- The moving half of a microtome's cassette clamp: a spring closes it, a finger opens it.
- Datum: the centre of its 5 mm pivot pin, x forward, z up.
- A separate lower jaw screws to it with two M3 screws, ±4 mm sideways at z = 0, on a face at x = 11. The jaw pushes the cassette up at x = 16.5.
- Spring: 12 mm outside, axis at z = 24, pressing rearward on the lever with 65 N when shut and 86 N when open. Its rear end stands at x = -3.5.
- The clamp's body gives a pocket 16.2 mm wide, from x = 4.2 to x = -10, closed behind and open at the top, z = 44. It is open below too, and in front under z = 6.
- Opening: 8°, by one finger above the body, with at most 35 N.
- Wax, ethanol. 300 a year.

The spring's moment is 65 × 24 = 1,560 N mm, which presses the cassette with 1,560/16.5 = 95 N. To open against 86 N with a finger at about z = 71 takes 86 × 24/71 = 29 N, so the finger tab runs up to z = 75.

The upright is 5.5 mm thick and 16 mm wide, which fills the pocket with 0.1 mm to each side. Above the body it steps forward to a 4 mm tab, with its underside 4 mm clear of the body's top. At the bottom a foot runs forward to the jaw's face.

The spring sits in a round recess 1.5 mm deep, so it cannot creep. About 4 mm of metal is left there, and the finger's 29 N × 47 mm bends it to some 32 MPa, far below what stainless 303 bears.

At 300 a year it is milled from a block in side view. The pivot hole is reamed, then the recess and the jaw's threads follow.

CAD program (FreeCAD, mm):

```python
"""Cassette lever. Here x runs to the rear, and the pivot pin's centre is at x = -33, z = -19."""

import math

import FreeCAD as App
import Part
from FreeCAD import Vector

REAR = Vector(1, 0, 0)
FRONT = Vector(-1, 0, 0)
LEFT = Vector(0, 1, 0)
SIDES = (-1, 1)
PITCH = {3: 0.5, 4: 0.7, 5: 0.8, 6: 1, 8: 1.25}  # ISO 261 coarse
CLAMP_PIVOT = (-33, -19)
CLAMP_SPRING_X = (-45, -29.5)
CLAMP_SPRING_Z = 5
CLAMP_SPRING_BORE = 12.5
LEVER_X, JAW_X, JAW_SCREWS = (-31, -25.5), (-52, -44), [(s * 4, CLAMP_PIVOT[1]) for s in SIDES]


def drill(shape, places, way, d, depth):
    for p in places:
        shape = shape.cut(Part.makeCylinder(d / 2, depth, Vector(*p), way))
    return shape


def tap(shape, places, way, d, depth):
    """A blind thread, with its core hole three pitches deeper."""
    shape = drill(shape, places, way, d, depth)
    return drill(shape, places, way, round(d - PITCH[d], 1), depth + 3 * PITCH[d])


def outline(corners, y=0):
    """A face through square corners (x, z) or (x, z, fillet), at that y."""
    points = [Vector(c[0], y, c[1]) for c in corners]
    edges = []
    here = None
    for i, corner in enumerate(corners):
        p = points[i]
        radius = corner[2] if len(corner) == 3 else 0
        back = (points[i - 1] - p).normalize()
        ahead = (points[(i + 1) % len(points)] - p).normalize()
        start, end = p + back * radius, p + ahead * radius
        if here is None:
            first = start
        else:
            edges.append(Part.LineSegment(here, start).toShape())
        if radius:
            middle = p + (back + ahead) * (radius * (1 - math.sqrt(0.5)))
            edges.append(Part.Arc(start, middle, end).toShape())
        here = end
    edges.append(Part.LineSegment(here, first).toShape())
    return Part.Face(Part.Wire(edges))


def across(corners, half, y=0):
    """A side view (x, z), extruded that far to each side of y."""
    return outline(corners, y - half).extrude(Vector(0, 2 * half, 0))


(front, rear), nose = LEVER_X, JAW_X[1]
lever = across([(nose, -24), (nose, -14), (front, -14, 3.5), (front, 29, 3.5), (nose, 29, 1), (nose, 56, 1), (nose + 4, 56, 1), (nose + 4, 34, 3.5), (rear, 34, 5), (rear, -24, 3)], 8)
lever = drill(lever, [(CLAMP_PIVOT[0], -8, CLAMP_PIVOT[1])], LEFT, 5.03, 16)
lever = drill(lever, [(CLAMP_SPRING_X[1], 0, CLAMP_SPRING_Z)], FRONT, CLAMP_SPRING_BORE, 2)
lever = tap(lever, [(nose, y, z) for y, z in JAW_SCREWS], REAR, 3, 5.5)

result = lever
Part.show(result)
```
